Fourteen cables and hoses, tied in a 22 mm bundle, run down through the first joint of a robot arm and twist there by ±170°, and this part keeps them off the drive. Taking the top of the turret's floor as z = 0, the floor has a Ø33.2 bore and three M3 threads on Ø45, and outside Ø57 cast metal stands 2.5 mm over it; below it a Ø36 bore, turning at up to 4,800 rpm, goes down to z = −99, and six M4 screw heads turn with it under that edge, from 19 mm radius and down to z = −103. The part is fixed to the turret and is fitted from above through an 82 mm opening, and screw heads stand round it from 31 mm radius. It carries no load but the rubbing of the bundle, in a closed, dry room; 500 a year.

The bundle rubs on this wall at every turn, so I make it of acetal, which is slippery and easy on cable jackets. It is turned from tube.

The outside is 33 mm, which fits the floor's bore and leaves 1.5 mm all round to the spinning parts. A 2 mm wall gives a 29 mm bore, 7 mm more than the bundle, so the lines can shift as they twist. The tube reaches 104 mm below the floor, 5 mm past the turning bore's edge but only 1 mm past the screw heads under it, so a line that hangs from the mouth can't touch either.

A flange of 56 mm, 3 mm thick, rests on the floor and takes three M3 screws. At 28 mm radius it stays 0.5 mm clear of the cast metal around it, and so of the screw heads, and drops through the opening. The upper mouth has a 2 mm chamfer and the lower one 0.8 mm, so no line bends over a sharp edge.

The model, in FreeCAD:

```python
"""J1 cable tube."""

import math
import FreeCAD as App
import Part
from FreeCAD import Vector

LEAD = 0.5  # lead-in chamfers
CLEAR = {3: 3.4, 4: 4.5, 5: 5.5, 6: 6.6, 8: 9, 10: 11}


def eased(profile):
    """The points of a profile in which a third number chamfers that corner."""
    points = []
    for k, (r, z, *size) in enumerate(profile):
        here = Vector(r, 0, z)
        if not size:
            points.append(here)
            continue
        for j in (k - 1, k + 1):
            x, y = profile[j % len(profile)][:2]
            points.append(here + (Vector(x, 0, y) - here).normalize() * size[0])
    return points


def around(d, n, start=0.0):
    angles = [math.radians(start + 360 * k / n) for k in range(n)]
    return [(d / 2 * math.cos(a), d / 2 * math.sin(a)) for a in angles]


TUBE1 = (33, 29, 104, 56, 3, 45)  # J1 cable tube: outside, inside, length; its flange, thickness and screw circle

profile = eased([
    (TUBE1[1] / 2, -TUBE1[2], 0.8),
    (TUBE1[0] / 2, -TUBE1[2], LEAD),
    (TUBE1[0] / 2, 0),
    (TUBE1[3] / 2, 0),
    (TUBE1[3] / 2, TUBE1[4], LEAD),
    (TUBE1[1] / 2, TUBE1[4], 2),
])
section = Part.Face(Part.makePolygon(profile + profile[:1]))
piece = section.revolve(Vector(0, 0, 0), Vector(0, 0, 1), 360)

# screw holes
for x, y in around(TUBE1[5], 3):
    piece = piece.cut(Part.makeCylinder(CLEAR[3] / 2, TUBE1[4] + 2, Vector(x, y, -1)))

result = piece
Part.show(result)
```
